Behind the wing of a small survey aircraft, a hatch closes an opening in the fuselage's curved back, and this part frames it. With x measured aft from the tip of the nose propeller's spinner and y from the centre plane, the hatch runs from x 803, 59 mm to each side, to x 945, 46 mm to each side. The skin's opening continues as a deck, 34 mm to each side, as far as x 966. The skin and the hatch are both 1.25 mm thick.

Two hinges turn about x 945 at y ±23. Each has a flat leaf, held by two 2.2 mm tapping screws at x 957.5, 8 mm apart. At the front the hatch carries a sprung 3 mm bolt that points forward, 10 mm below the back. Its tip reaches x 805.5 when shut, and it should latch when the hatch is pressed down. Suction in flight lifts the hatch with about 5 N. It gets dew and drizzle, but only cables run under it, so this hatch has no seal; 150 are needed yearly.

Flange, hinge deck and latch keeper follow a double curve and carry only a few newtons. Printed in PA12 they become one piece without a tool, and the deck that shows is filled and painted.

A 1.3 mm flange lies under the seam all round. It reaches 5 mm outward, to be glued behind the skin, and 7 mm inward as a ledge for the hatch. Behind the hatch the deck rises flush with the outer surface and fills the rest of the opening.

Flat pads carry the hinge leaves on the sloping back. Under each screw is a 6 mm boss with a 1.7 mm pilot hole.

The keeper at the front has a 3.8 mm hole for the 3 mm bolt, which enters it by 3 mm. Above the hole a ramp, 5 mm wide and 30° from upright, pushes the bolt back as the hatch comes down.

CAD program (CadQuery, mm):

```python
"""Rear rim."""

import math
import cadquery as cq

BOND = 0.1  # glue line
PILOT = 1.7  # hole for a 2.2 tapping screw
HULL = [  # x, half width, back, belly
    (75, 38, 294, 218), (120, 58, 315, 208), (180, 79, 334, 198), (260, 98, 352, 188), (360, 108, 363, 181),
    (480, 108, 368, 180), (620, 100, 369, 180), (778, 84, 365, 186), (920, 66, 358, 199), (1060, 49, 351, 216),
    (1185, 37, 345, 241), (1320, 28, 339, 274), (1420, 21, 334, 298), (1464, 14, 329, 313)]
FULLNESS = [(75, 0), (170, 0.6), (280, 0.95), (450, 1), (780, 1), (1000, 0.75), (1200, 0.45), (1464, 0.4)]  # 0 round, 1 flat-backed
HULL_DRAFT = math.tan(math.radians(1.5))
HULL_STEP = 35
SHELL = 1.25
LINING = SHELL + BOND  # where bonded flanges begin, under the outer surface
FLANGE = LINING + 1.3
HATCH = [(803, 59, 10), (945, 46, 5)], 23, 966
HATCH_GAP, HATCH_LIP, RIM_LAP = 0.6, 7, 5
SUMP_Z = -13.8  # sets the keeper's depth
HINGE_DROP, HINGE_SCREWS = 3.6, [(12.5, -4), (12.5, 4)]
LATCH_BACK = 25
BOLT_TIP = -22.5
BOLT_Z = -10
STRIKE_X, STRIKE_ANGLE, STRIKE_HOLE = -19.5, 30, 3.8  # the ramp on each rim that pushes the bolt back


def whole(half):
    """A symmetric outline from the corners of its right half."""
    return [(x, -y, r) for x, y, r in half] + half[::-1]


def prism(corners, grow, z0, z1):
    """A prism on anticlockwise corners (x, y, radius), moved outward by grow."""
    points, ends = [cq.Vector(x, y, 0) for x, y, _ in corners], []
    for k, corner in enumerate(corners):
        a, b = (points[k] - points[k - 1]).normalized(), (points[(k + 1) % len(points)] - points[k]).normalized()
        turn = math.atan2(a.cross(b).z, a.dot(b))
        out = (a + b).cross(cq.Vector(0, 0, 1)).normalized()
        point = points[k] + out * (grow / math.cos(turn / 2))
        radius = max(corner[2] + grow * math.copysign(1, turn), 0.5)
        reach = radius * abs(math.tan(turn / 2))
        ends.append((point - a * reach, point + b * reach))
    path = cq.Workplane("XY", origin=(0, 0, z0)).moveTo(ends[-1][1].x, ends[-1][1].y)
    for start, end in ends:
        path = path.lineTo(start.x, start.y).tangentArcPoint((end.x, end.y), relative=False)
    return path.wire().extrude(z1 - z0)


def fair(rows):
    """A natural cubic spline through rows (x, values...), as a function of x."""
    xs, count = [r[0] for r in rows], len(rows)
    steps = [b - a for a, b in zip(xs, xs[1:])]
    columns = []
    for values in list(zip(*rows))[1:]:
        lean, rest, bends = [0] * count, [0] * count, [0] * count
        for i in range(1, count - 1):
            pivot = 2 * (steps[i - 1] + steps[i]) - steps[i - 1] * lean[i - 1]
            kink = (values[i + 1] - values[i]) / steps[i] - (values[i] - values[i - 1]) / steps[i - 1]
            lean[i], rest[i] = steps[i] / pivot, (6 * kink - steps[i - 1] * rest[i - 1]) / pivot
        for i in range(count - 2, 0, -1):
            bends[i] = rest[i] - lean[i] * bends[i + 1]
        columns.append((values, bends))

    def value(x):
        i = sum(start <= x for start in xs[1:-1])
        b = (x - xs[i]) / steps[i]
        a = 1 - b
        return [a * v[i] + b * v[i + 1] + ((a ** 3 - a) * m[i] + (b ** 3 - b) * m[i + 1]) * steps[i] ** 2 / 6 for v, m in columns]
    return value


hull_row, fullness = fair(HULL), fair(FULLNESS)


def hull_point(x, turn, inset=0):
    """(y, z) on the right half at station x; turn runs from 0 on the back to pi on the belly."""
    def outer(x, turn):
        (half, back, belly), full = hull_row(x), max(fullness(x)[0], 0)
        widest = belly + (back - belly) * (0.5 + 0.1 * full)
        power, high = (2 + 1.4 * full, back - widest) if math.cos(turn) > 0 else (2 + 0.7 * full, widest - belly)
        reach = (abs(math.sin(turn)) ** power + abs(math.cos(turn)) ** power) ** (-1 / power)
        y = half * reach * math.sin(turn)
        return y, widest + (high - HULL_DRAFT * y) * reach * math.cos(turn)
    (y, z), (y0, z0), (y1, z1) = outer(x, turn), outer(x, turn - 1e-4), outer(x, turn + 1e-4)
    run = math.hypot(y1 - y0, z1 - z0)
    ny, nz = (z0 - z1) / run, (y1 - y0) / run
    ya, za = outer(x + 0.01, turn)
    depth = inset * math.hypot(1, ((ya - y) * ny + (za - z) * nz) / 0.01)
    return y - ny * depth, z - nz * depth


def hull_section(x, inset):
    points = [cq.Vector(x, *hull_point(x, math.pi * k / 16, inset)) for k in range(17)]
    for k in (0, -1):
        points[k] = cq.Vector(x, 0, points[k].z)
    out, back = cq.Vector(0, 1, -HULL_DRAFT), cq.Vector(0, -1, -HULL_DRAFT)
    right = cq.Edge.makeSpline(
        points, tangents=[out * points[1].y, back * points[-2].y], parameters=list(range(len(points))), scale=False)
    return cq.Wire.assembleEdges([right, right.mirror("XZ")])


def hull(inset):
    """The fuselage around the hatch, inset below its outer surface."""
    return cq.Workplane(obj=cq.Solid.makeLoft([hull_section(x, inset) for x in range(740, 1021, HULL_STEP)]))


corners, hinge_y, deck_x = HATCH
edge = corners[-1][0]
hinge_z = max(hull_row(edge + step)[1] for step in (-19, 0, 19)) + HINGE_DROP
seat_z = hinge_z - HINGE_DROP
screws = [(edge + x, side * hinge_y + y) for side in (1, -1) for x, y in HINGE_SCREWS]
lip = BOLT_Z + STRIKE_HOLE / 2 + 0.9
under_deck = hull(LINING + 0.6)

# The latch's seat lies along the fuselage's back; this is its lengthwise section
latch_x = corners[0][0] + LATCH_BACK
slope = (hull_row(latch_x + 1)[1] - hull_row(latch_x - 1)[1]) / 2
latch = cq.Plane(origin=(latch_x, 0, hull_row(latch_x)[1] + 0.3), xDir=(1, 0, slope), normal=(0, -1, 0))

# A flange that lies against the inside of the shells, around the opening for the hatch and its deck
opening = whole([*corners, (edge, hinge_y + 11, 5), (deck_x, hinge_y + 11, 5)])
flange = (
    hull(LINING)
    .intersect(prism(opening, RIM_LAP, 290, 400).cut(prism(whole(corners), -HATCH_LIP, 280, 410)))
    .cut(hull(FLANGE))
)

# The deck that carries the hinges
deck = (
    cq.Workplane("XY", origin=(edge, 0, 300))
    .box(deck_x - 0.15 - edge, 2 * (hinge_y + 10.85), 100, centered=(False, True, False))
    .edges("|Z and >X")
    .fillet(5)
)
deck = hull(0).intersect(deck).cut(under_deck)

# Level seats that rise from the middle of the skin
x0, x1 = HATCH_GAP + 0.3, 19
pads = (
    cq.Workplane("XY", origin=(edge, 0, hinge_z - 14))
    .pushPoints([((x0 + x1) / 2, side * hinge_y) for side in (1, -1)])
    .rect(x1 - x0, 18)
    .extrude(14 - HINGE_DROP)
    .cut(hull(SHELL / 2))
)

bosses = cq.Workplane("XY", origin=(0, 0, seat_z - 0.2)).pushPoints(screws).circle(3).extrude(-6.8)
pilots = cq.Workplane("XY", origin=(0, 0, seat_z)).pushPoints(screws).circle(PILOT / 2).extrude(-5.7)

keeper = (
    cq.Workplane(latch)
    .moveTo(-LATCH_BACK - 3, SUMP_Z - 0.5)
    .rect(STRIKE_X + LATCH_BACK + 3, 0.5 - SUMP_Z, centered=False)
    .extrude(6, both=True)
    .intersect(under_deck)
)
bolt_hole = (
    cq.Workplane(latch)
    .moveTo(BOLT_TIP - 1.5, BOLT_Z)
    .rect(8, STRIKE_HOLE / 2, centered=False)
    .revolve(360, (0, BOLT_Z), (1, BOLT_Z))
)
ramp = (
    cq.Workplane(latch)
    .polyline([
        (STRIKE_X, lip), (STRIKE_X + 5, lip), (STRIKE_X + 5, 0),
        (STRIKE_X + lip * math.tan(math.radians(STRIKE_ANGLE)), 0)])
    .close()
    .extrude(2.5, both=True)
)

result = (
    flange
    .union(deck)
    .union(pads)
    .union(bosses)
    .union(keeper)
    .cut(bolt_hole)
    .cut(ramp)
    .cut(pilots)
)
```
